A CO2 laser drill images this part's 1.0 mm round aperture onto a circuit board. The part sits in a wheel and must deal with the light that misses the hole.

Heights are from the seat's floor:

- Seat: 27 H7, 3.2 mm deep, with an 18 mm clear hole behind.
- Cap: underside at 3.2, top at 6.2, window 23.5 mm.
- An O-ring of 24 mm bore and 1.5 mm cord, under the cap, presses the part down. It needs a space 2 mm wide and 1.2 mm high.
- Beam: from the front, up to 18 mm across, 100 W average.
- Reflected light must leave at least 10° off axis.
- The aperture's edge must be sharp and its bore short.
- Heat leaves mainly through the seat.
- 200 a year.

At 100 W the front must reflect nearly everything, and the remaining heat must reach the seat. Copper with a gold finish does both. All surfaces are round about one axis, so the part is turned.

The front is a convex cone of 6 degrees, which sends light off at 12 degrees. It is 21.5 mm across, wider than the beam.

A 26.98 mm shoulder locates the mask in its seat. At 2 mm thick it leaves the ring's 1.2 mm height, and the 23 mm collar above leaves its 2 mm width. The collar passes through the cap's window with 0.25 mm all round.

From behind, a 12 mm relief goes 4.5 mm deep, then a 90 degree cone closes towards the aperture. Only the last 0.8 mm is straight bore, so the hole stays short while the body remains thick enough to spread heat. The aperture is sized after the relief is cut and the front polished, since polishing over the finished hole would round its edge. Plating comes last, so the bore is cut larger by twice the plating's thickness.

CAD program (FreeCAD, mm):

```python
"""Mask 1."""

import math

import FreeCAD as App
import Part
from FreeCAD import Vector

APERTURES = (1.0, 1.2, 1.5, 2.1, 0.9, 4.5, 6.0)
EDGE = 0.3
FIT_PLAY = 0.02
SEAT_D = 27  # H7/g6 for the mask
MASK_D = SEAT_D - FIT_PLAY
MASK_T = 2  # the shoulder, +-0.03
MASK_COLLAR_D, MASK_COLLAR_H = 23, 2.4
MASK_FACE_D = 21.5
MASK_RISE = 1.2
MASK_CONE = 6
MASK_ROOT_R = 0.2
MASK_EDGE = 0.2
RELIEF_D, RELIEF_H = 12, 4.5
MASK_LAND = 0.8  # the aperture's length, opened at 90 degrees behind
MASK_COLLAR_TOP = MASK_T + MASK_COLLAR_H
MASK_APEX = MASK_COLLAR_TOP + MASK_RISE + MASK_FACE_D / 2 * math.tan(math.radians(MASK_CONE))


def circles(part, d):
    """Circular edges of diameter d, from the lowest to the highest."""
    edges = [e for e in part.Edges if isinstance(e.Curve, Part.Circle) and abs(2 * e.Curve.Radius - d) < 0.001]
    return sorted(edges, key=lambda e: e.CenterOfMass.z)


def mask_lip(aperture):
    """Height of the aperture's sharp lip above the mask's back."""
    return MASK_APEX - aperture / 2 * math.tan(math.radians(MASK_CONE))


def make_mask(aperture):
    bore, face, collar, lip = aperture / 2, MASK_FACE_D / 2, MASK_COLLAR_D / 2, mask_lip(aperture)
    throat = lip - MASK_LAND
    points = [(RELIEF_D / 2, 0), (MASK_D / 2, 0), (MASK_D / 2, MASK_T), (collar, MASK_T), (collar, MASK_COLLAR_TOP),
              (face, MASK_COLLAR_TOP), (face, MASK_COLLAR_TOP + MASK_RISE), (bore, lip), (bore, throat),
              (bore + throat - RELIEF_H, RELIEF_H), (RELIEF_D / 2, RELIEF_H)]
    profile = Part.makePolygon([Vector(x, 0, z) for x, z in points + points[:1]])
    mask = Part.Face(profile).revolve(Vector(0, 0, 0), Vector(0, 0, 1), 360)
    mask = mask.makeFillet(MASK_ROOT_R, [circles(mask, d)[0] for d in (MASK_FACE_D, MASK_COLLAR_D)])
    mask = mask.makeChamfer(EDGE, [circles(mask, MASK_D)[0]])
    mask = mask.makeChamfer(MASK_EDGE, [circles(mask, MASK_FACE_D)[-1]])
    return mask


result = make_mask(APERTURES[0])
Part.show(result)
```
